When a tool leaves the robot, its air line must shut by itself. This part is the moving plug. Heights run from the ledge around the opening, outward positive.

- Sleeve around it: 17 mm bore from 0 to +4, widening below at 45° to 21 mm at −2. Its O-ring, 1.5 mm cord in a groove of 19.2 mm, lies between +1 and +3.
- Plate below: an 8 mm guide hole, its end at −56.
- Spring: 12 mm outside, 9 mm inside, from −43 to −3 when shut; 41 N shut, 68 N open.
- The tool's nipple presses the plug inward by 10 mm, where it must stop. The tool's face comes to rest at +9.5.
- Air: dry, 10 bar at most, from behind.
- Up to 1,000 strokes a day, without grease in the air stream.
- 300 a year.

It slides dry in metal and through an O-ring a thousand times a day, at low load. Acetal does that without grease or rust, and is turned from bar.

The nose is 16.8 mm. It leaves 1.2 mm for the 1.5 mm cord, a squeeze of 20%, and ends at +8, under the tool's face, with a chamfer that re-enters the ring. Below it a 45 degree shoulder grows to 19 mm and rests on the sleeve's cone. Air at 10 bar on the nose (222 N) and the spring (41 N) press it there with about 5 MPa.

The flat under the shoulder, at −3, takes the spring. A 7.8 mm stem runs through the coil into the 8 mm guide hole and keeps the plug straight. It ends at −46, so it meets the hole's end after exactly 10 mm.

CAD program (FreeCAD, mm):

```python
"""Poppet."""

import FreeCAD as App
import Part
from FreeCAD import Vector

NOSE_R = 8.5
NOSE_H = 8
STEM_D = 8
STEM_L = 46
POPPET_SEAT = 3
POPPET_STEM = [(STEM_D / 2 - 0.6, -STEM_L), (STEM_D / 2 - 0.1, 0.5 - STEM_L), (STEM_D / 2 - 0.1, -POPPET_SEAT), (NOSE_R + 1, -POPPET_SEAT)]
POPPET_NOSE = [(NOSE_R - 0.6, NOSE_H), (NOSE_R - 0.1, NOSE_H - 1), (NOSE_R - 0.1, 0.1), (NOSE_R + 1, -1)]

points = [(0, -STEM_L), *POPPET_STEM, *POPPET_NOSE[::-1], (0, NOSE_H), (0, -STEM_L)]
profile = Part.Face(Part.makePolygon([Vector(r, 0, z) for r, z in points]))
poppet = profile.revolve(Vector(0, 0, 0), Vector(0, 0, 1), 360)

result = poppet
Part.show(result)
```
